One shaft carries everything that turns in a servo motor. Sizes in mm, z rearward from the mounting face.

- Output: 24 k6, z −50 to 0, plain, M8 centre thread. 800 N radial at z −25, 200 N axial, 21 Nm peak.
- Seal lip on 30, z 4.5 to 11.5.
- Bearings: 30 × 16 wide from z 16; 20 × 14 from z 281.
- Brake hub: bore 32, z 32 to 75; key 10 × 6 × 25 centred at z 58; 11 Nm.
- Rotor core: bore 34, z 99 to 242, pressed on from the rear; key tabs 5.8 wide, 2.2 deep.
- Tacho hub: bore 12, z 306 to 339; key 4 × 4 × 12 centred at z 314; M10×1 nut behind it.
- Coupling: bore 8, z 351 to 359.
- All keys in line; 2,000 rpm.
- 2,000 a year.

Parts arrive from both ends, so the shaft is thickest in the middle: a 39 mm collar from z 75 to 99, with the diameters stepping down either way. Bearing and brake hub go against its front face, the rotor core against its rear. Circlips hold both groups.

C45 turned between centres is strong enough. At the root of the output end bending is 800 × 25/1,357 = 15 MPa, and at the front bearing, 49 mm from the load, 800 × 49/2,650 = 15 MPa again. A 0.8 mm radius eases the root.

Output end and bearing seats are ground, to k6 and k5. Just ahead of the front seat the shaft is 0.04 mm under 30, so the bearing slides freely until it reaches its seat. The seal runs on this same length. Were it only turned, and soft, turning marks could carry oil past the lip toward the brake, and the lip would wear a groove. So z 4.5 to 11.5 is induction-hardened to at least 45 HRC, and the whole length from the chamfer to the circlip groove is then plunge-ground to Ra 0.2 to 0.8, at 29.96 mm. The wheel runs out into the groove, which leaves no step to catch the bearing. The core's seat is 34.05 mm for a press fit. Its keyway runs out at the rear, where the sheets go on. All three keyways lie on one side, so they are milled in one setting and the tacho's poles follow the rotor's.

The part in OpenSCAD (millimetres):

```openscad
// Shaft.

$fn = 96;
eps = 0.01;

flange_t = 16;
housing_len = 271;
shield_at = flange_t + housing_len;
PITCH = [[2.5, 0.45], [3, 0.5], [4, 0.7], [5, 0.8], [6, 1], [8, 1.25]];
drill_point = 140;
play = 0.04;
stack_at = 103;
stack_len = 135;
stack_end = stack_at + stack_len;
core_bore = 34;
core_grip = 0.05;
end_plate_t = 4;
core_key_w = 6;
core_key_depth = 2.5;
core_end = stack_end + end_plate_t;
core_seat_end = core_end + 5;
front_bearing = [30, 62, 16];
rear_bearing = [20, 47, 14];
// DIN 471
front_circlip = [28.6, 37, 1.5, 1.6];
rear_circlip = [19, 25, 1.2, 1.3];
core_circlip = [32.3, 41, 1.5, 1.6];
bearing_grip = 0.01;
front_bearing_at = 16;
front_bearing_end = front_bearing_at + front_bearing[2];
rear_bearing_at = shield_at - 6;
rear_bearing_end = rear_bearing_at + rear_bearing[2];
brake_end = 75;
hub_bore = 32;
// DIN 6885-3
key_w = 10;
key_h = 6;
key_len = 25;
key_depth = 3.7;
key_at = 58;
well_seat = 17;
carrier_at = shield_at + well_seat;
tacho_hub_at = carrier_at + 2;
tacho_hub_len = 33;
tacho_hub_bore = 12;
tacho_key = [4, 4, 12];
tacho_key_at = tacho_hub_at + 8;
tacho_key_depth = 2.5;
nut_at = tacho_hub_at + tacho_hub_len;
coupling_at = nut_at + 12;
coupling_hub = 8;
shaft_end_d = 24;
shaft_end_len = 50;
centre_thread = 8;
centre_depth = 19;
centre_d = 12;
tail_centre_d = 3;
collar_shaft_d = 39;
stub_d = 8;
stub_end = coupling_at + coupling_hub;
nut_thread = 10;
nut_thread_end = coupling_at;

// corners: diameter, z, then "C" for a chamfer or "R" for a fillet, and its size
shaft_front = [
    [shaft_end_d + bearing_grip, -shaft_end_len, "C", 1],
    [shaft_end_d + bearing_grip, 0, "R", 0.8],
    [front_bearing[0] - play, 0, "C", 1],
    [front_bearing[0] - play, front_bearing_at - 1],  // seal track: z 4.5 to 11.5 hardened to 45 HRC or more, then all plunge-ground, Ra 0.2 to 0.8
    [front_bearing[0] + bearing_grip, front_bearing_at - 1],
    [front_bearing[0] + bearing_grip, front_bearing_end + 1],
    [hub_bore - play / 2, front_bearing_end + 1, "C", 0.4],
    [hub_bore - play / 2, brake_end],
    [collar_shaft_d, brake_end, "C", 0.5]
];
shaft_rear = [
    [collar_shaft_d, stack_at - end_plate_t, "C", 0.5],
    [core_bore + core_grip, stack_at - end_plate_t],
    [core_bore + core_grip, core_seat_end, "C", 1],
    [26, core_seat_end, "R", 1],
    [26, rear_bearing_at, "C", 0.5],
    [rear_bearing[0] + bearing_grip, rear_bearing_at],
    [rear_bearing[0] + bearing_grip, rear_bearing_end + 4, "C", 0.5],
    [17, rear_bearing_end + 4],
    [17, tacho_hub_at, "C", 0.3],
    [tacho_hub_bore - play / 2, tacho_hub_at],
    [tacho_hub_bore - play / 2, nut_at - 3, "C", 0.5],
    [nut_thread, nut_at - 3],
    [nut_thread, nut_thread_end, "C", 0.6],
    [stub_d - play / 2, nut_thread_end],
    [stub_d - play / 2, stub_end, "C", 0.5]
];
shaft_grooves = [  // floor, from, width
    [front_circlip[0], front_bearing_at - front_circlip[3], front_circlip[3]],
    [rear_circlip[0], rear_bearing_end, rear_circlip[3]],
    [nut_thread - 1.5, nut_at - 3, 2],
    [core_circlip[0], core_end, core_circlip[3]]
];

function unit(v) = v / norm(v);
function point(c) = [c[0] / 2, c[1]];

// A square corner at p, cut or rounded between the directions u and v.
function eased(p, u, v, kind, size) =
    kind == "C"
        ? [p + size * u, p + size * v]
        : [for (i = [0 : $fn / 4])
            let (a = 360 * i / $fn)
            p + size * ((1 - sin(a)) * u + (1 - cos(a)) * v)];

function outline(corners) =
    let (n = len(corners))
    [for (i = [0 : n - 1])
        let (
            c = corners[i],
            p = point(c),
            before = point(corners[(i + n - 1) % n]),
            after = point(corners[(i + 1) % n])
        )
        each len(c) == 4
            ? eased(p, unit(before - p), unit(after - p), c[2], c[3])
            : [p]];

// A face square to the axis at z; holes go in against the way it faces.
module level(z, facing = 1) {
    translate([0, 0, z]) rotate([facing > 0 ? 0 : 180, 0, 0]) children();
}

// A face that looks outward at that angle, with its y along the axis.
module radial(angle, r, z) {
    rotate([0, 0, angle]) translate([r, 0, z]) rotate([90, 0, 90]) children();
}

module turned(corners) {
    rotate_extrude() polygon(outline(corners));
}

module band(inner, outer, z0, z1) {
    turned([[inner, z0], [outer, z0], [outer, z1], [inner, z1]]);
}

function pitch(thread) = lookup(thread, PITCH);
function drill_depth(thread, depth) = depth + 2 * pitch(thread);

module blind_hole(diameter, depth) {
    turned([[0, 0], [diameter, 0], [diameter, -depth],
            [0, -depth - diameter / 2 / tan(drill_point / 2)]]);
}

module tapped_hole(thread, depth) {
    blind_hole(thread - pitch(thread), drill_depth(thread, depth));
    translate([0, 0, -depth]) cylinder(d = thread, h = depth + eps);
}

module centre_cone(diameter) {
    depth = diameter / 2 / tan(30);
    translate([0, 0, -depth])
        cylinder(r1 = 0, r2 = (depth + eps) * tan(30), h = depth + eps);
}

module slot(length, width) {
    hull()
        for (side = [-1, 1])
            translate([0, side * (length - width) / 2]) circle(d = width);
}

module keyway(size) {
    linear_extrude(size[1]) slot(size[2], size[0]);
}

module shaft() {
    difference() {
        turned(concat([[0, -shaft_end_len]], shaft_front, shaft_rear, [[0, stub_end]]));

        for (g = shaft_grooves)
            band(g[0], collar_shaft_d, g[1], g[1] + g[2]);

        // DIN 332 centre hole
        level(-shaft_end_len, -1) {
            tapped_hole(centre_thread, centre_depth);
            centre_cone(centre_d);
        }
        level(stub_end) centre_cone(tail_centre_d);

        radial(90, hub_bore / 2 - key_depth, key_at)
            keyway([key_w, key_h, key_len]);
        radial(90, tacho_hub_bore / 2 - tacho_key_depth, tacho_key_at)
            keyway(tacho_key);

        // runs out at the rear, where the sheets go on
        radial(90, core_bore / 2 - core_key_depth, (stack_at + core_seat_end) / 2 + 1)
            keyway([core_key_w, 2 * core_key_depth, core_seat_end - stack_at + 2 + core_key_w]);
    }
}

shaft();
```
